A two-part metal housing clamps the end of a drone's arm tube and encloses the motor's electronics. Rain must not enter through the joint between its halves.

Datum: the tube's axis, in the joint plane; x outward from the rotor's axis.

- The closed halves stay 0.7 mm apart.
- The cavity between them is 34 mm wide (y ±17) and ends at x = 32, with corners of 6.35 mm radius.
- The 34 mm tube fills the cavity up to x = 4.
- The flat faces round the cavity reach y = ±19.8 and x = 35.
- M3 clamp screws cross the joint at x = −2, y = ±20.5, in 3.4 mm holes.
- The joint is opened for repair, from below.
- Six per aircraft, 1,800 a year.

The gap is fixed at 0.7 mm, so the seal must be soft enough not to hold the halves apart. Closed-cell foam 1 mm thick is squeezed by 30% and takes up no water. It comes as self-adhesive sheet and is cut by laser, so it stays on one half when the joint is opened.

The seal is a U. Its inner edge follows the cavity, including the rounded corners. The band is 2.7 mm wide. The land is 2.8 mm at the sides and 3 mm at the end, so the band nearly fills it and is placed against the cavity's edge.

Both legs start at x = 0.5. That is 0.9 mm clear of the clamp screws' holes, and still overlaps the tube's end at x = 4 by 3.5 mm. From there the tube itself closes the cavity, so the seal need not go all the way round.

CAD program (FreeCAD, mm):

```python
"""Pod seal. Shuts the joint round the cavity, from one side of the tube to the other.

x and y are from the datum; z = 0 is the seal's underside, 0.35 mm below the joint plane once the halves are closed.
"""

import FreeCAD as App
import Part
from FreeCAD import Vector

TUBE_D = 34
TROUGH_END, TROUGH_R = 32, 6.35
POD_SEAL_FROM = 0.5
POD_SEAL_W = 2.7
POD_SEAL_T = 1


def rounded_plate(start, end, half_width, radius):
    """A plate from x = start to x = end, with its two upright edges at the end rounded."""
    plate = Part.makeBox(end - start, 2 * half_width, POD_SEAL_T, Vector(start, -half_width, 0))
    corners = [
        e for e in plate.Edges
        if abs(e.CenterOfMass.x - end) < 1e-6 and abs(e.CenterOfMass.z - POD_SEAL_T / 2) < 1e-6
    ]
    return plate.makeFillet(radius, corners)


inner, outer = TUBE_D / 2, TUBE_D / 2 + POD_SEAL_W
seal = rounded_plate(POD_SEAL_FROM, TROUGH_END + POD_SEAL_W, outer, 2)
result = seal.cut(rounded_plate(0, TROUGH_END, inner, TROUGH_R))

Part.show(result)
```
